Two small servo motors in a robot's forearm each drive a toothed belt, and both need the same mounting that lets a fitter tension the belt. Yearly need: 3,000.

Take the motor shaft as the origin, with x along the belt. The motor face is 40 square, with a 30 mm pilot and four 3.4 mm holes on a 46 circle, at 45° to x. The motor is pushed in through a window in a cast wall: 48 long and 43 high, centred on the shaft, with a narrower bay, 20 high, out to x = 39 for its plugs. The wall has M4 threads at (±16, ±27).

The belt pulls with up to 150 N. About 3 mm of adjustment is enough. The motor's screws are put in from its own side. A gasketed cover encloses everything, and the wall is aluminium.

The motor is smaller than its window, so a plate has to bridge the opening and slide on the wall. I laser-cut it from 3 mm DC01 sheet, tap it in a jig and zinc it, since a painted sliding face would scrape.

Four slots over the wall's threads run along the belt and give 3 mm of travel. The fitter pulls the plate back and tightens four M4 screws, which hold 150 N by friction.

The centre hole is 30.3 mm, a close fit on the pilot. Four M3 threads in the plate take the motor's screws from behind; 3 mm gives six turns.

The outline runs from -31 to 43 mm along the belt and 33 mm to each side. That covers the window and its plug bay, and its corners are cut off at the plug end.

The model, in CadQuery:

```python
"""Motor plate. Its slots tension the belt."""

import cadquery as cq

CLEARANCE = {3: 3.4, 4: 4.5, 5: 5.5, 6: 6.6, 8: 9, 10: 11, 16: 18}

WRIST_SERVO = {"pilot": 30, "circle": 46, "screw": 3}
MOTOR_PLATE = [(-31, -33), (29, -33), (43, -13), (43, 13), (29, 33), (-31, 33)]
MOTOR_PLATE_RADIUS = 8
MOTOR_PLATE_SHEET, MOTOR_PLATE_SLOTS, SLOT_TRAVEL = 3, (32, 54), 3

plate = (
    cq.Workplane("XY")
    .polyline(MOTOR_PLATE)
    .close()
    .extrude(MOTOR_PLATE_SHEET)
    .edges("|Z")
    .fillet(MOTOR_PLATE_RADIUS)
    .faces(">Z")
    .workplane(origin=(0, 0, 0))
    .hole(WRIST_SERVO["pilot"] + 0.3)
    .rarray(*MOTOR_PLATE_SLOTS, 2, 2)
    .slot2D(SLOT_TRAVEL + CLEARANCE[4], CLEARANCE[4])
    .cutThruAll()
    .polarArray(WRIST_SERVO["circle"] / 2, 45, 360, 4)
    .hole(WRIST_SERVO["screw"])
)

result = plate
```
